- Keeps a gear wheel at its height on a robot's hollow neck shaft, which turns slowly, 90° each way.
- The shaft is 19.96 mm across here.
- Above: a circlip on the shaft, 23.6 mm outside diameter. Below: the gear wheel's flat face. 24.3 mm lies between them.
- A second circlip holds the wheel from below; a key carries the torque.
- Part of the length runs through a fixed plate with a 25 mm hole, which it mustn't touch.
- Load: only what stops the wheel from climbing; it turns with the shaft.
- 150 a year, dry, no lubrication.

A second shoulder on the shaft would stop the bearings from sliding on from that end, so the height comes from a loose sleeve. It is turned, bored and parted from 6061-T6 bar, then faced to length, because length is the one size that matters.

It is 24.2 mm long. That leaves 0.1 mm of end play, so both circlips can enter their grooves without force. The bore of 20.1 mm slides over the shaft by hand.

The outside of 23.5 mm leaves 0.75 mm all round in the plate's hole and still covers nearly the whole face of the circlip. The wall of 1.7 mm is ample, since no torque passes through it. Both ends are alike, so it fits either way up.

The part in CadQuery (millimetres):

```python
"""Wheel spacer. Reaches from the bearings' circlip down to the pan wheel."""

import cadquery as cq

SPACER = (20.1, 23.5)  # bore, outside diameter
BEARING_SEATS = (19, 32)
CIRCLIP = (19, 1.2, 1.3)  # DIN 471 for 20: groove diameter, ring, groove width
HORN_H = 6.5


def make_sleeve(bore, outside, z0, z1):
    """A bush, washer, insert, clinch nut or bearing ring."""
    return (
        cq.Workplane("XY", origin=(0, 0, z0))
        .circle(outside / 2)
        .circle(bore / 2)
        .extrude(z1 - z0)
    )


result = make_sleeve(*SPACER, 0, BEARING_SEATS[0] - CIRCLIP[2] + HORN_H)
```
